We need the bottom plate of a round bench furnace weighing about 20 kg. Measure from its centre, with 0° towards the side housing and angles anticlockwise seen from above.

A sheet band of 350.6 mm inside diameter is welded round the edge, and a 350 mm jacket stands on top. Four legs sit underneath at 10°, 100°, 190° and 280°, each held by two M4 screws 140 mm out and 12 mm either side of its line. A refractory plug, 70 mm across, passes up through the middle; its cover hangs on three M4 thumb screws at radius 46 mm, at 85°, 205° and 325°.

On the 55° line, 112 mm out, a 98 × 72 mm cover carries terminals that need 57 × 24 mm to pass through. Its M4 screws are 41 mm along and 30 mm across from its middle. An M4 earth stud goes 108 mm out and 42 mm aside, towards the 100° leg.

Later a board covers the whole top, and legs and covers must still come off. 180 a year.

Legs and covers must come off with the board in place, when no nut can be held above, so the plate must carry their threads itself. That sets the thickness: 4 mm of 304 stainless steel gives an M4 thread more than five pitches, where 1.5 mm sheet would give two.

The outline is a 350.6 mm disc that fits the band for welding. The middle hole is 74 mm, 2 mm clear of the plug all round, and leaves 7 mm of metal inside the thumb screws' threads. The terminal opening is 72 × 48 mm with 5 mm corners. It passes the terminals with room to spare, and the cover still overlaps it by 12 mm or more on every side.

Disc, openings and the 4.5 mm earth hole are laser-cut. The 15 threads are drilled and tapped in a jig. Each leg carries only about 50 N, so strength doesn't decide anything here.

The model, in CadQuery:

```python
"""Base plate."""

import math

import cadquery as cq

PLATE = 4
CLEAR = {3: 3.4, 4: 4.5, 6: 6.6}  # clearance holes by thread
JACKET_D = 350
CAP_D = JACKET_D + 0.6
LEG_R = 163
LEG_TURN = 10
LEG_SCREWS = [(-23, -12), (-23, 12)]  # from the leg's middle
PLUG_D = 70
PLUG_SCREW_R = 46
TAB_TURN = 145
WELL_TURN = 55
HATCH_X = 112
HATCH = (72, 48)
HATCH_SCREWS = [(HATCH_X + i * 41, j * 30) for i in (-1, 1) for j in (-1, 1)]
EARTH_AT = (108, 42)


def turned_about(angle, x, y):
    a = math.radians(angle)
    return x * math.cos(a) - y * math.sin(a), x * math.sin(a) + y * math.cos(a)


LEG_TAPS = [turned_about(LEG_TURN + 90 * k, LEG_R + x, y) for k in range(4) for x, y in LEG_SCREWS]
PLUG_TAPS = [turned_about(TAB_TURN + 60 + 120 * k, PLUG_SCREW_R, 0) for k in range(3)]
HATCH_TAPS = [turned_about(WELL_TURN, *p) for p in HATCH_SCREWS]
BASE_TAPS = LEG_TAPS + PLUG_TAPS + HATCH_TAPS

hatch = (
    cq.Workplane("XY")
    .box(*HATCH, PLATE, centered=(True, True, False))
    .edges("|Z")
    .fillet(5)
    .translate((HATCH_X, 0, 0))
    .rotate((0, 0, 0), (0, 0, 1), WELL_TURN)
)

base = (
    cq.Workplane("XY")
    .circle(CAP_D / 2)
    .circle((PLUG_D + 4) / 2)
    .extrude(PLATE)
    .faces(">Z")
    .workplane(origin=(0, 0, PLATE))
    .pushPoints([turned_about(WELL_TURN, *EARTH_AT)])
    .hole(CLEAR[4])
    .faces(">Z")
    .workplane(origin=(0, 0, PLATE))
    .pushPoints(BASE_TAPS)
    .hole(4)
    .cut(hatch)
)

result = base
```
